This rib keeps the shape of a drone's outer wing ahead of the aileron and passes air load to the spar. At its station the skins' inside has a 305 mm chord with its nose at x 127, x counting forward from the wing's main axis. At its thickest it lies 28 above and 11.5 below the chord plane. A 20 mm carbon spar passes at x 32, z 6.5. The strip that joins the skins fills the first 12 mm of the nose. Behind, a wooden spar that carries the aileron's hinges has its front face at x -117. A 3 mm servo lead must get through behind the carbon spar. The rib supports 300 mm of span; at 3 g that is about 120 N. Left and right wings need 120 a year.

At 120 N spread along both skins, stiffness in the glue edge matters more than strength, so 3 mm plywood is enough, cut by laser.

The rib fills only the part of the section that is free. It starts just behind the joining strip at x 115 and ends against the hinge spar at x -117, where it is bonded. Top and bottom follow the skins with 0.15 mm left for glue. The carbon spar passes a 20.2 mm hole.

Behind the spar a long slot, 103 x 12.6 with R5 corners, saves weight and lets the servo lead through. Its height is set at its aft end, where it leaves 5 mm caps under each skin; farther forward the caps are deeper. An 18 mm hole at x 80 lightens the nose.

CAD program (FreeCAD, mm):

```python
"""Wing rib C."""

import math
import FreeCAD as App
import Part
from FreeCAD import Vector

BOND = 0.15  # epoxy line between a shell and what it closes on
PLAY = 0.2  # of a tube or pin in a laser-cut hole
RIB = 3
SIDES = (-1, 1)  # lower, upper skin
ROOT_Y = 675
TIP_Y = 1885
WING_LE, ROOT_TE, TIP_TE = 127, -261, -101
OUTER = dict(rows=((ROOT_Y, WING_LE, ROOT_TE), (TIP_Y, WING_LE, TIP_TE)), k=(0.185, 0.075))
LIP = 0.3  # height of the inside at the trailing edge
OUTER_SPAR = (32, 6.5, 20)
OUTER_RIBS_Y = (860, 1040, 1300, 1640)
NOSE_LAP = 12
FLAP_CHORD = 47
HINGE_GAP = 1.0
HINGE_SPAR_W = 12
AILERON = dict(panel=OUTER, sweep=math.atan2(TIP_TE - ROOT_TE, TIP_Y - ROOT_Y))


def foil(u):
    """Height of the aerofoil at u of its chord, 0.5 at most: a NACA nose, a parabola and a straight wedge."""
    if u < 0.3:
        return 5 * (0.2969 * math.sqrt(u) - 0.126 * u - 0.3516 * u**2 + 0.2843 * u**3 - 0.1036 * u**4)
    return 0.5 - (u - 0.3) ** 2 / 0.8 if u < 0.7 else 1 - u


def edges_at(panel, y):
    (y0, *a), (y1, *b) = panel["rows"]
    return [p + (q - p) * (y - y0) / (y1 - y0) for p, q in zip(a, b)]


def height(panel, x, y, side):
    """z of the inside of the upper (1) or lower (-1) skin."""
    le, te = edges_at(panel, y)
    u = (le - x) / (le - te)
    return side * (panel["k"][side < 0] * (le - te) * foil(u) + LIP * math.sqrt(u))


def rib_face(panel, y0, y1, tail):
    """The face that fits between a panel's skins from y0 to y1, with z as y; it ends at x = tail and at the joining strip."""
    le = min(edges_at(panel, y)[0] for y in (y0, y1))
    first = math.sqrt((NOSE_LAP + PLAY) / (le - tail))
    xs = [le - (le - tail) * (first + (1 - first) * n / 14) ** 2 for n in range(15)]
    sides = []
    splines = []
    for side in SIDES:
        def z(x):
            return min(abs(height(panel, x, y, side)) for y in (y0, y1))

        points = [Vector(x, side * (z(x) - BOND * math.hypot(1, (z(x + 0.1) - z(x)) / 0.1)), 0) for x in xs]
        curve = Part.BSplineCurve()
        curve.interpolate(Points=points, Parameters=[float(n) for n in range(len(points))])
        sides.append(points)
        splines.append(curve.toShape())
    nose, end = (Part.makeLine(sides[0][n], sides[1][n]) for n in (0, -1))
    return Part.Face(Part.Wire([splines[0], end, splines[1], nose]))


def plate(outline, thickness, holes=(), windows=()):
    """A flat piece with round holes (x, y, diameter) and windows (x, y, width, height, corner radius)."""
    flat = outline.extrude(Vector(0, 0, thickness))
    cutters = [Part.makeCylinder(d / 2, thickness + 2, Vector(x, y, -1)) for x, y, d in holes]
    for x, y, w, h, r in windows:
        box = Part.makeBox(w, h, thickness + 2, Vector(x - w / 2, y - h / 2, -1))
        corners = [e for e in box.Edges if e.BoundBox.ZLength > thickness]
        cutters.append(box.makeFillet(r, corners))
    for cutter in cutters:
        flat = flat.cut(cutter)
    return flat


def seat(spar):
    return (*spar[:2], spar[2] + PLAY)


def cableway(panel, y, x0, x1):
    """The largest window between x0 and x1 that leaves a cap strip at each skin."""
    low, top = (height(panel, x0, y, side) for side in SIDES)
    return ((x0 + x1) / 2, (low + top) / 2, x1 - x0, top - low - 10, 5)


def before_hinge_spar(flap, y0, y1):
    """x at which a rib between y0 and y1 meets the spar that carries a control surface."""
    return max(edges_at(flap["panel"], y)[1] for y in (y0, y1)) + (FLAP_CHORD + HINGE_GAP + HINGE_SPAR_W) / math.cos(flap["sweep"]) + 0.1


y = OUTER_RIBS_Y[2]
thickness = RIB

holes = [seat(OUTER_SPAR), (80, 7, 18)]
rear = max(edges_at(OUTER, y)[1] + 85, -104)
window = cableway(OUTER, y, rear, 10)

result = plate(rib_face(OUTER, y, y + thickness, before_hinge_spar(AILERON, y, y + thickness)), thickness, holes, [window])
Part.show(result)
```
